The remote of our toy drone holds a phone, 7 to 8.5 mm thick, in a clamp that pulls out of its near edge. You have the outer jaw; pushed home, it should look like part of the case. 200,000 a year.

Heights are from the case's seam, x from the centre line, y inward from the fixed phone seat. The near wall is 4.6 mm outside the seat, leans in 12° downward, and has an opening 77.6 mm wide at the seam and 77.9 mm at -15.5, across which it bows out by 1.7 mm. The jaw runs 39 mm on a slide with two channels: x 27.9 to 36.1 inside, floor at -15.7, wall tops at -11.25. A slot 3.2 mm wide in each floor, at x 34.5, ends its travel: when home, the slot's inner end is at y 55.15, and the centre of a boss that stops there at y 53.7; the floor's underside is at -17. The slide blocks the channels beyond y 55.4. Two springs, 4 mm across, lie in the channels at x 30.4. Their loops hang at y 3.9 and pull up to 5 N each. A finger has to catch the jaw from below; the table under the standing remote is at -19.6 there.

A jaw that passes for case wall is best moulded in the case's own ABS, with the same 12° lean. It is 77.2 mm wide at the top, 0.2 mm clear at each end; jaw and opening draft apart downward, to a gap of 0.5 mm at -15.5.

Two legs run back from it. Each is a strip 10.8 mm wide and 1.2 mm thick that rides on the channel's wall tops, covers the spring and serves as the phone's bed at -10. A blade under each strip runs close beside the channel's outer wall and keeps the jaw straight.

Near the tail a 2.7 mm boss passes through the slot to -17.1, just beyond the floor. A washer-head screw in it holds the jaw down, and the slot's ends stop it. Near the wall a peg takes the spring's loop.

On top a hook, 40 mm wide, stands in 2.3 mm from the wall. The wall bows and leans, so a long phone meets its ends first, about 1.5 mm short of the hook; friction must hold it, and that needs a test. A tab 24 mm wide reaches down to -19.3 for the finger. That is 0.3 mm above the table, so the remote must be picked up before the jaw can be caught and pulled.

CAD program (FreeCAD, mm):

```python
"""Clamp jaw. z = 0 is the case's seam; y = 0 lies 26.4 mm inward of the phone seat."""

import math
import FreeCAD as App
import Part
from FreeCAD import Vector

FLOOR = 1.2
DRAFT = 1.0
CORNER = 0.6
SMALL_PILOT = 1.1
REMOTE_PLAN = [(0, -31), (66, -26), (71.5, 2), (72, 33), (0, 44)]  # ends and middles of its arcs, half of it
REMOTE_CORNER = 6
REMOTE_WALL = 1.5
REMOTE_TAPER = 12
REMOTE_DEEP = -50
LEG_X, LEG_Y, LEG_WALL, LEG_PLAY = (26.6, 37.4), (-24.3, 31.5), 1.3, 0.2  # one leg on each side
PHONE_BED, LEG_SILL = -10, -17.1  # the phone lies on the jaw's legs; the slide's run on the case
SEAT_Y, SEAT_X = -26.4, 38.8
JAW_HOOK, JAW_TAB = (20, 2.3), (12, -19.3)  # half width and reach from the wall's inner face; half width and end of the finger's tab
STOP_BOSS = 2.8
STOP_LUG = 2.5
COIL_X, COIL_Y, COIL_PEG = 30.4, (-22.5, 33.2), 1.8


def lean(height, draft=DRAFT):
    return abs(height) * math.tan(math.radians(draft))


def posts(spots, d, root, tip, draft=DRAFT):
    """Round bosses or core pins, d across at the tip and wider toward the root."""
    return [
        Part.makeCone(d / 2 + lean(tip - root, draft), d / 2, abs(tip - root), Vector(x, y, root), Vector(0, 0, tip - root))
        for x, y in spots
    ]


def slab(x0, x1, y0, y1, root, tip, draft=DRAFT):
    """A block, drawn at the root, that narrows toward the tip below it."""
    d = lean(tip - root, draft)
    block = Part.makeWedge(x0 + d, tip, -y1 + d, -y1, x0, x1 - d, root, -y0 - d, -y0, x1)
    return block.rotated(Vector(0, 0, 0), Vector(1, 0, 0), 90)


def edges_at(body, z):
    return [e for e in body.Edges if all(abs(p.z - z) < 0.01 for p in [e.CenterOfMass, *[v.Point for v in e.Vertexes]])]


def across(*spots):
    """Each spot on the left and on the right."""
    return [(side * x, y) for x, y in spots for side in (-1, 1)]


def rounded_outline(arcs, radius):
    """A closed outline of outward arcs (start, middle, end), with rounded corners."""
    corners = []
    for first, second in zip(arcs, arcs[1:] + arcs[:1]):
        a, b = Part.Circle(*first), Part.Circle(*second)
        # the corner's centre lies one radius inside both arcs
        ra, rb = a.Radius - radius, b.Radius - radius
        span = b.Center - a.Center
        length = span.Length
        along = (ra**2 - rb**2 + length**2) / (2 * length)
        aside = math.sqrt(ra**2 - along**2)
        foot = a.Center + span * (along / length)
        normal = Vector(-span.y, span.x, 0) * (aside / length)
        centre = min((foot + normal, foot - normal), key=lambda p: (p - first[2]).Length)
        start = a.Center + (centre - a.Center) * (a.Radius / ra)
        end = b.Center + (centre - b.Center) * (b.Radius / rb)
        outward = (start + end) * 0.5 - centre
        middle = centre + outward * (radius / outward.Length)
        corners.append((start, middle, end))
    edges = []
    for i, arc in enumerate(arcs):
        edges.append(Part.Arc(corners[i - 1][2], arc[1], corners[i][0]).toShape())
        edges.append(Part.Arc(*corners[i]).toShape())
    return Part.Wire(edges)


def remote_body(levels):
    """The remote's plan, lofted through (height, inset)."""
    plans = []
    for z, inset in levels:
        front, near, waist, far, back = [
            Vector(x - inset * a, y - inset * b, z)
            for (x, y), (a, b) in zip(REMOTE_PLAN, [(0, -1), (0.85, -0.87), (1, 0), (1, 0.75), (0, 1)])
        ]
        left_near, left_waist, left_far = [Vector(-p.x, p.y, z) for p in (near, waist, far)]
        arcs = [
            (left_near, front, near),
            (near, waist, far),
            (far, back, left_far),
            (left_far, left_waist, left_near),
        ]
        plans.append(rounded_outline(arcs, max(REMOTE_CORNER - inset / 2, 2)))
    return Part.makeLoft(plans, True, True)


def remote_taper(wall=0.0):
    return remote_body([(0, wall), (REMOTE_DEEP, wall + lean(REMOTE_DEEP, REMOTE_TAPER))])


def left_and_right(*shapes):
    """Features of the remote's right half and their mirror images."""
    return [*shapes, *[shape.mirror(Vector(0, 0, 0), Vector(1, 0, 0)) for shape in shapes]]


LEG_FLOOR, LEG_TOP = LEG_SILL + 0.1, PHONE_BED - FLOOR  # the slide's underside, and that of the jaw's legs
JAW_BOTTOM = LEG_FLOOR + LEG_WALL + LEG_PLAY
STOP_X, STOP_Y = LEG_X[1] - LEG_WALL - LEG_PLAY - STOP_BOSS / 2, LEG_Y[1] - STOP_LUG - STOP_BOSS / 2 - 0.3

(x0, x1), floor, top = LEG_X, JAW_BOTTOM, -LEG_PLAY
(hook_x, reach), (tab_x, tab_z), front = JAW_HOOK, JAW_TAB, REMOTE_PLAN[0][1] - 2

hook = remote_taper(REMOTE_WALL / 2)
hook = hook.cut(remote_body([(0, REMOTE_WALL + reach), (-1.2, REMOTE_WALL + reach), (-4.5, REMOTE_WALL / 2 + 1.6)]))
hook = hook.common(slab(-hook_x, hook_x, front, SEAT_Y, top, -4.5, 0))

# a strip with a heel behind the wall, and a blade under it
heel, tail = LEG_Y[0] - LEG_PLAY, LEG_Y[1] - STOP_LUG - 0.1
outline = [(front, PHONE_BED), (front, floor), (heel - 0.1, floor), (heel, LEG_TOP), (tail, LEG_TOP), (tail, PHONE_BED)]
profile = Part.makePolygon([Vector(x0, y, z) for y, z in outline + outline[:1]])
leg = Part.Face(profile).extrude(Vector(x1 - x0, 0, 0))
leg = leg.fuse(slab(STOP_X, STOP_X + STOP_BOSS / 2, front, STOP_Y, LEG_TOP, floor)).removeSplitter()
leg = leg.makeFillet(CORNER, [
    e for e in edges_at(leg, LEG_TOP)
    if e.BoundBox.XLength < 0.01 and COIL_X < e.CenterOfMass.x < STOP_X + 0.1
])

jaw = slab(LEG_PLAY - SEAT_X, SEAT_X - LEG_PLAY, front, LEG_Y[0] + 1, top, floor, 0.6)
jaw = jaw.fuse(slab(-tab_x, tab_x, front, LEG_Y[0], floor, tab_z, 20)).removeSplitter()
jaw = jaw.cut(remote_taper(REMOTE_WALL))
jaw = jaw.multiFuse(left_and_right(leg)).removeSplitter()
jaw = jaw.common(remote_taper())
jaw = jaw.fuse(hook).removeSplitter()
jaw = jaw.multiFuse(posts(across((COIL_X, COIL_Y[0])), COIL_PEG - 0.15, LEG_TOP, floor)).removeSplitter()
jaw = jaw.multiFuse(posts(across((STOP_X, STOP_Y)), STOP_BOSS - 0.1, LEG_TOP, LEG_SILL, 0.6)).removeSplitter()
for pilot in posts(across((STOP_X, STOP_Y)), SMALL_PILOT - 0.05, LEG_SILL, LEG_TOP - 0.5, 0.6):
    jaw = jaw.cut(pilot)

result = jaw.removeSplitter()
Part.show(result)
```
